- Three of these together roof a ring-shaped trough in which a turntable's gear teeth run. They keep out fingers and slag, and come off for cleaning.
- Datum: the ring's axis, and the top edge of the trough's wall as height 0.
- Wall: 700 outside diameter, 4 thick. In each third it has M4 threads at 20°, 60° and 100°, 11 below the top edge, entered from outside. Above each thread the edge has a notch 18 wide and 2 deep.
- The turning ring rises through the roof as a plain cylinder of 656 diameter. Its teeth reach 685 diameter and end 3 below the wall's edge.
- Speed: 0.5 rpm at most.
- Hot slag falls on the roof; nobody stands on it.
- Quantity: 180 a year.

Each lid covers 119.8°, so neighbouring lids stay about 1 mm apart at the rim and none holds the next one down. It is 2 mm DC01, which takes tight bends, laser cut and folded.

The roof is a strip 18 wide, from radius 332 to 350. Its inner edge stays 4 mm off the turning cylinder and still covers the teeth, which end at 342.5.

Three tabs, 16 wide, fold down outside the wall at 20°, 60° and 100°. Each has a 4.5 hole for its M4 screw, 11 below the roof. The screws enter from the side, so no head stands up on the roof. Reliefs of 2 mm beside each tab let it bend without tearing the curved rim, and the wall's notches take the inside of the bends.

The part in build123d (millimetres):

```python
"""Pan lid. Three of them roof the ring's teeth against fingers and slag, and come off to clean the pan"""

from math import cos, radians, sin
from build123d import *

RING_OD = 656
GUARD_T = 2
PAN_D = 700
PAN_T = 4
GUARD_GAP = 4
PAN_LIDS, PAN_LID_ARC, PAN_TABS, TAB_W, TAB_H, TAB_RELIEF, TAB_SCREW = 3, 119.8, (20, 60, 100), 16, 18, 2, 11
CLEAR = {3: 3.4, 4: 4.5, 5: 5.5, 6: 6.6, 8: 9, 10: 11, 12: 13.5, 16: 17.5}
Z = Vector(0, 0, 1)
ORIGIN = (0, 0, 0)
ADD = Mode.ADD
CUT = Mode.SUBTRACT
STANDING = (Align.CENTER, Align.CENTER, Align.MIN)


def at(point, along=Z, x=None):
    """A place whose z axis points along the given way."""
    return Location(Plane(origin=point, z_dir=along, x_dir=x))


def polar(radius, angle, z=0):
    return (radius * cos(radians(angle)), radius * sin(radians(angle)), z)


def outline(points, plane=Plane.XY, radius=0):
    with BuildSketch(plane) as sketch:
        Polygon(*[p[:2] for p in points], align=None)
        if radius:
            fillet(sketch.vertices(), radius)
    return sketch.sketch


def rod(diameter, length, places=(ORIGIN,), along=Z, mode=ADD):
    with Locations(*[at(p, along) for p in places]):
        Cylinder(diameter / 2, length, align=STANDING, mode=mode)


def drill(diameter, depth, places=(ORIGIN,), along=Z):
    rod(diameter, depth, places, along, CUT)


def sector(outside, width, height, start, arc):
    """Part of a ring that stands on z = 0, from one angle onward."""
    revolve(outline([(outside / 2, 0), (outside / 2, height), (outside / 2 - width, height), (outside / 2 - width, 0)], Plane.XZ.rotated((0, 0, start))), Axis.Z, arc)


def folded(points, thickness, plane, radius=None):
    """The section of a bent sheet whose outside runs through the points, with the metal on its left."""
    radius = radius or thickness
    outside = [Vector(*p) for p in points]
    runs = [(b - a).normalized() for a, b in zip(outside, outside[1:])]
    lefts = [Z.cross(run) for run in runs]
    shifts = [lefts[0], *((a + b) / (1 + a.dot(b)) for a, b in zip(lefts, lefts[1:])), lefts[-1]]
    inside = [p + shift * thickness for p, shift in zip(outside, shifts)]
    with BuildSketch(plane) as sketch:
        Polygon(*[(p.X, p.Y) for p in outside + inside[::-1]], align=None)
        for k in range(1, len(points) - 1):
            wide, tight = (outside[k], inside[k]) if runs[k - 1].cross(runs[k]).Z > 0 else (inside[k], outside[k])
            fillet(sketch.vertices().sort_by_distance(tight)[0], radius)
            fillet(sketch.vertices().sort_by_distance(wide)[0], radius + thickness)
    return sketch.sketch


rim = PAN_D / 2
with BuildPart() as lid:
    sector(PAN_D, rim - RING_OD / 2 - GUARD_GAP, GUARD_T, (360 / PAN_LIDS - PAN_LID_ARC) / 2, PAN_LID_ARC)
    for angle in PAN_TABS:
        with Locations(at(polar(rim, angle), Z, polar(1, angle))):
            Box(2 * PAN_T, TAB_W + 2 * TAB_RELIEF, GUARD_T, align=STANDING, mode=CUT)
        extrude(folded([(rim + GUARD_T, -TAB_H), (rim + GUARD_T, GUARD_T), (rim - PAN_T, GUARD_T)], GUARD_T, Plane.XZ.rotated((0, 0, angle))), TAB_W / 2, both=True)
        drill(CLEAR[4], GUARD_T, [polar(rim, angle, -TAB_SCREW)], polar(1, angle))

result = lid.part
```
